Two side pieces link the fork bars of a lift carriage to its guide rollers; 24 a year. Heights are from the lower bar's lower edge, depths forward from the line of the roller centres.

The bars are 100 high, at 0 to 100 and 307 to 407, and their backs are 113.5 forward. The rollers have weld-in stubs of 30 diameter at heights 87 and 437. A chain lug is welded to the inner face at height 102, from 63 forward to 40 behind.

Forks slide on from the side. Their hooks reach 17 behind the bars, up to 13 inside the bars' outer edges, and must pass these pieces. Mast crossbars run 43 behind the roller line.

Load and forks tip the carriage forward with 5.2 kN m, shared by both pieces.

The tipping moment leaves through rollers 350 mm apart: 5.2 / 0.35 / 2 = 7.4 kN at each. One flat plate on edge carries this from bars to rollers without bends or joints, so I laser-cut it from 20 mm S355. At the foot of its waist, 95 mm deep and 105 mm above the lower roller, the roller's force alone gives 26 MPa.

The front edge meets the bars' backs over 60 mm of each, enough for a weld. Beyond that it steps back 28 mm, from 40 mm inside each bar's outer edge, so the fork hooks pass with 11 mm to spare.

At the rear, two lobes run 36 mm behind the roller line. They leave 21 mm of steel behind the 30 mm stub holes and clear the crossbars by 7 mm. The lower lobe is tall enough to back the chain lug. Between the lobes the edge is waisted, and the lobes' corners have a 20 mm radius.

The model, in FreeCAD:

```python
"""Carriage side. Sketched with x to the rear and y up: the roller line is at x = 1003.5, and the lower bar's lower edge at y = 2538. The plate lies about z = 0."""

import math
import FreeCAD as App
import Part
from FreeCAD import Vector

MAST_Y = 960
CHANNEL_D = 87
MAST_MID = MAST_Y + CHANNEL_D / 2
ROLLER_STUB = 30
CARRIAGE_ROLLER_Z = (2625, 2975)
FORK_T = 35
FORK_Y = 830
FORK_Z = 2497
FORK_DROP = 76
BAR_SPAN = 407
BAR_Y = FORK_Y + FORK_T
BAR_T = 25
BAR_TOP = FORK_Z - FORK_T + FORK_DROP + BAR_SPAN
CARRIAGE_T = 20


def holes(points, d):
    return [Part.makeCylinder(d / 2, CARRIAGE_T + 2, Vector(x, y, -CARRIAGE_T / 2 - 1)) for x, y in points]


def outline(*points):
    corners = [Vector(x, y, -CARRIAGE_T / 2) for x, y in points]
    return Part.Face(Part.makePolygon(corners + corners[:1]))


def round_corners(shape, points, r):
    centres = [(e, e.CenterOfMass) for e in shape.Edges]
    edges = [e for e, c in centres if abs(c.z) < 0.01 and any(math.dist((c.x, c.y), p) < 0.01 for p in points)]
    return shape.makeFillet(r, edges)


back, front, low = MAST_MID + 36, BAR_Y + BAR_T, BAR_TOP - BAR_SPAN
lobes = [(back, low + 15), (back, 2680), (985, 2730), (985, 2880), (back, 2925), (back, 3012), (front + 60, 3012)]
sketch = outline((front, low + 40), (front + 28, low + 40), (front + 28, low + 15), *lobes, (front + 28, BAR_TOP + 15), (front + 28, BAR_TOP - 40), (front, BAR_TOP - 40))
plate = sketch.extrude(Vector(0, 0, CARRIAGE_T))
plate = round_corners(plate, lobes, 20)
plate = plate.cut(holes([(MAST_MID, z) for z in CARRIAGE_ROLLER_Z], ROLLER_STUB))

result = plate
Part.show(result)
```
